- Carries the maker's print and markings on the front of a laboratory heater.
- Goes on a round steel wall, Ø257. Heights are from the bench, in mm.
- The wall is straight from z 16.5 up; a cover's skirt hides it above z 69.
- At z 42.5 in the middle: a potentiometer with a Ø12 washer that must clamp on the wall itself. A Ø3.4 hole in the wall, 9.5 below that centre, should be hidden.
- At z 42.5, 22.5° to each side: lamps with an M10 thread and a Ø15 bezel that may sit on the label.
- A Ø25 knob turns 1.5 in front of it.
- Wiped with water and 70% ethanol; room up to 40 °C.
- 4,000 a year.

Ethanol and rubbing rule out ink on paper, so this is 0.3 mm polyester film with adhesive on its back, printed and die cut flat. It is thin enough to take the wall's curve.

It covers 90° of the wall, about 202 mm, which leaves room for markings outside both lamps. The height is 47 mm: centred on the controls, it stays 2.5 mm above the wall's lower round and 3 mm below the skirt, so no edge is bent or trapped. The corners have a 2.5 mm radius, since sharp ones lift when wiped.

The lamp holes are Ø11. The Ø15 bezels cover their edges by 2 mm all round and hold the film down. The middle hole is Ø13.5, so the washer sits on the painted wall with 0.75 mm to spare and the nut doesn't creep loose on film. That hole ends above the small one in the wall, which the film hides.

The model, in FreeCAD:

```python
"""Label. Self-adhesive front film, without its print. Its z 0 is at mid-height, 42.5 above the bench."""

import FreeCAD as App
import Part
from FreeCAD import Vector

BASE_R = 128.5
FILM, LABEL_ARC, LABEL_H, LABEL_CORNER = 0.3, 90, 47, 2.5
LAMP_ANGLE = 22.5
LAMP_THREAD = 10
POT_WASHER = (12, 0.5)


def on_wall(angle, r, z):
    """A place on the round wall: its z points outward, its y up."""
    turn = App.Placement(Vector(0, 0, 0), App.Rotation(Vector(0, 0, 1), angle))
    return turn * App.Placement(Vector(0, -r, z), App.Rotation(Vector(1, 0, 0), 90))


LABEL_HOLES = [(-LAMP_ANGLE, LAMP_THREAD + 1), (0, POT_WASHER[0] + 1.5), (LAMP_ANGLE, LAMP_THREAD + 1)]

profile = Part.Face(Part.makePolygon([
    Vector(BASE_R, 0, -LABEL_H / 2),
    Vector(BASE_R, 0, LABEL_H / 2),
    Vector(BASE_R + FILM, 0, LABEL_H / 2),
    Vector(BASE_R + FILM, 0, -LABEL_H / 2),
    Vector(BASE_R, 0, -LABEL_H / 2),
]))
profile.rotate(Vector(0, 0, 0), Vector(0, 0, 1), -90 - LABEL_ARC / 2)
label = profile.revolve(Vector(0, 0, 0), Vector(0, 0, 1), LABEL_ARC)
label = label.makeFillet(LABEL_CORNER, [e for e in label.Edges if e.Length < 2 * FILM])
for angle, d in LABEL_HOLES:
    hole = Part.makeCylinder(d / 2, 4, Vector(0, 0, -2))
    label = label.cut(hole.transformed(on_wall(angle, BASE_R, 0).toMatrix()))

result = label
Part.show(result)
```
